- The wearing edge that scrapes manure off concrete and slats, along the whole blade of a barn robot.
- It lies behind a steel wall whose lower edge is 22 mm above the floor. The front is 858 mm long. At each end the wall turns back by 39 degrees and runs 159 mm to a wing's pivot.
- M8 screws, 46 mm above the floor: nine along the front, 100 mm apart, and one in each end wall, 100 mm from the pivot.
- A steel bar behind presses on it from 24 to 68 mm up.
- Around each pivot, a lug fills the space above 36 mm, out to 42 mm from the axis. Below it stands a rubber foot 40 mm across. No gap may open at the foot.
- Push: 700 N. At least 10 mm of wear before renewal, by the farmer.
- 300 a year, plus spares.

Wear and renewal shape this part. Natural rubber resists abrasion and bends over slat edges. One strip runs the full width, so no joint leaves a streak. It is die-cut flat with its slots, and bends round the two corners when fitted.

It is 10 mm thick and 80 mm high. If the whole 700 N met its lower edge, the 24 mm below the clamping bar would see 700 / 858 × 24 × 6 / 100 = 1.2 MPa, which rubber of this thickness takes.

The eleven slots are 10 mm wide and allow 13 mm of travel. A new strip has its screws at the bottom of the slots, and the farmer loosens them to let it down. Even at the lowest setting, the slots stay behind the bar.

At each end the strip steps down to 35 mm high. This toe passes under the pivot's lug and presses into the rubber foot, to close the gap. Its end is square, and the strip lies 3 to 13 mm behind the line through the pivot's axis, where the round foot reaches only 19.77 to 15.2 mm. An end 19.8 mm from the axis would miss the foot by a hair's breadth at the front and 4.6 mm at the rear. So the toe runs on to 17.8 mm: its front edge presses 2 mm into the foot, and the front 6 mm of its thickness bear on it. Behind them a wedge stays open, 2.6 mm wide at the rear, but nothing reaches it from the front.

The model, in CadQuery:

```python
"""Blade strip. A toe at each end runs on under the pivot lug, and presses into the foot.

The origin lies on the floor, midway between the pivots and 554 behind the wall's front face; x points to the rear.
"""

from math import cos, radians, sin, tan
import cadquery as cq

SIDES = -1, 1
PX = (1, 0, 0)
UP = (0, 0, 1)


def sind(a):
    return sin(radians(a))


def cosd(a):
    return cos(radians(a))


def tand(a):
    return tan(radians(a))


def polar(r, a, about=(0, 0)):
    return about[0] + r * cosd(a), about[1] + r * sind(a)


BLADE_T = 6
BLADE_R = 9
BLADE_FRONT = -554
PIVOT_X = -450
PIVOT_Y = 555
RETURN = 129
RETURN_BOLT = 100
RETURN_LONG = (BLADE_FRONT + BLADE_T - PIVOT_X - BLADE_T / 2 * sind(RETURN)) / cosd(RETURN)
FLANGE_Y = PIVOT_Y - RETURN_LONG * sind(RETURN) + BLADE_T / 2 * cosd(RETURN)
STRIP_T = 10
STRIP_H = 80
STRIP_BOLT_Z = 46
STRIP_DROP = 13
STRIP_SLOT = 10
FOOT = (40, 20)
PIVOT_LUG_Z = 36
PIVOT_TANG = 42
STRIP_BOLTS = range(-400, 401, 100)


def from_pivot(r, bearing, aside=0):
    """A point of the blade's right half, by its distance and bearing from the right wing's pivot, and a step to the rear of that line."""
    x, y = polar(aside, bearing - 90, polar(r, bearing))
    return PIVOT_X + x, PIVOT_Y - y


def strip_line(behind, short):
    """The line that lies so far behind the inner faces of the blade's front and end walls, and ends so far short of the pivots."""
    x, y = from_pivot(short, RETURN, BLADE_T / 2 + behind)
    corner = (BLADE_FRONT + BLADE_T + behind, FLANGE_Y - behind * tand((RETURN - 90) / 2))
    return [(x, y), corner, (corner[0], -corner[1]), (x, -y)]


def bent_strip(short, height):
    """A bent strip that stands on the floor and ends so far short of the pivots."""
    r = BLADE_R + BLADE_T
    return (
        cq.Workplane("XY")
        .polyline(strip_line(0, short) + strip_line(STRIP_T, short)[::-1])
        .close()
        .extrude(height)
        .edges("|Z").edges("<<X[-2]").fillet(r)  # inside the bends
        .edges("|Z").edges("<X").fillet(r + STRIP_T)  # outside the bends
    )


def strip_bolts():
    """Where each bolt of the blade's strip meets the front, and the way that it points."""
    front = [((BLADE_FRONT, y, STRIP_BOLT_Z), PX) for y in STRIP_BOLTS]
    x, y = from_pivot(RETURN_BOLT, RETURN, -BLADE_T / 2)
    return front + [((x, s * y, STRIP_BOLT_Z), (sind(RETURN), s * cosd(RETURN), 0)) for s in SIDES]


strip = bent_strip(PIVOT_TANG + 2, STRIP_H)
strip = strip.union(bent_strip(FOOT[0] / 2 - 2.2, PIVOT_LUG_Z - 1))  # the toes' front edges press 2 into the round feet

for (x, y, z), way in strip_bolts():
    slot = (
        cq.Workplane(cq.Plane(origin=(x, y, z + STRIP_DROP / 2), xDir=UP, normal=way))
        .slot2D(STRIP_DROP + STRIP_SLOT, STRIP_SLOT)
        .extrude(25)
    )
    strip = strip.cut(slot)

result = strip
```
